- Upright that carries a camera and two lights above a conveyor.
- Datum: top of the stand's plate. The plate is 10 thick with a 13.5 hole under the upright, reached from below.
- Two clamps with a 30 mm bore grip it, centred 437 and 667 up; each is 45 high.
- Users will want to raise the camera by another 100.
- Overhung loads: 10 N m at the lower clamp, 2 N m at the upper, both toward the belt.
- The camera is calibrated in place, so a steady lean is harmless but a shift is not.
- 150 a year, used indoors.

The clamps ask for a plain round 30 bar, so I take 6061 bar, cut it to 837 and finish the ends on the lathe. The upper clamp ends at 690, which leaves 147 for raising the camera.

Both loads together put 12 N m on the foot. With a section modulus of 2,650 mm³ that is 4.5 MPa. The lean at camera height comes to about 0.9 mm; it is steady, so calibration takes it out.

The foot has one M12 thread, 28 deep, for a screw from under the plate. It pulls the bar's square end face down onto the plate, and that face keeps the post upright. The top has a 2 mm chamfer, so clamps slide on easily and nobody meets a sharp rim.

CAD program (CadQuery, mm):

```python
"""Camera post."""

import cadquery as cq

PITCH = {3: 0.5, 4: 0.7, 5: 0.8, 6: 1, 8: 1.25, 10: 1.5, 12: 1.75}
LEAD_IN = 0.5
POST_D = 30
POST_L = 837


def tapped(body, m, depth):
    """Blind threads, with the tap drill's hole under them."""
    core, floor = (m - PITCH[m]) / 2, depth + 2 * PITCH[m]
    thread = (
        cq.Workplane("XZ")
        .polyline([(0, -0.5), (m / 2, -0.5), (m / 2, depth), (core, depth), (core, floor), (0, floor + 0.36 * core)])
        .close()
        .revolve(360, (0, 0), (0, 1))
    )
    return body.cut(thread)


post = (
    cq.Workplane("XY")
    .circle(POST_D / 2)
    .extrude(POST_L)
    .faces("<Z").edges().chamfer(LEAD_IN)
    .faces(">Z").edges().chamfer(2)
)
post = tapped(post, 12, 28)

result = post
```
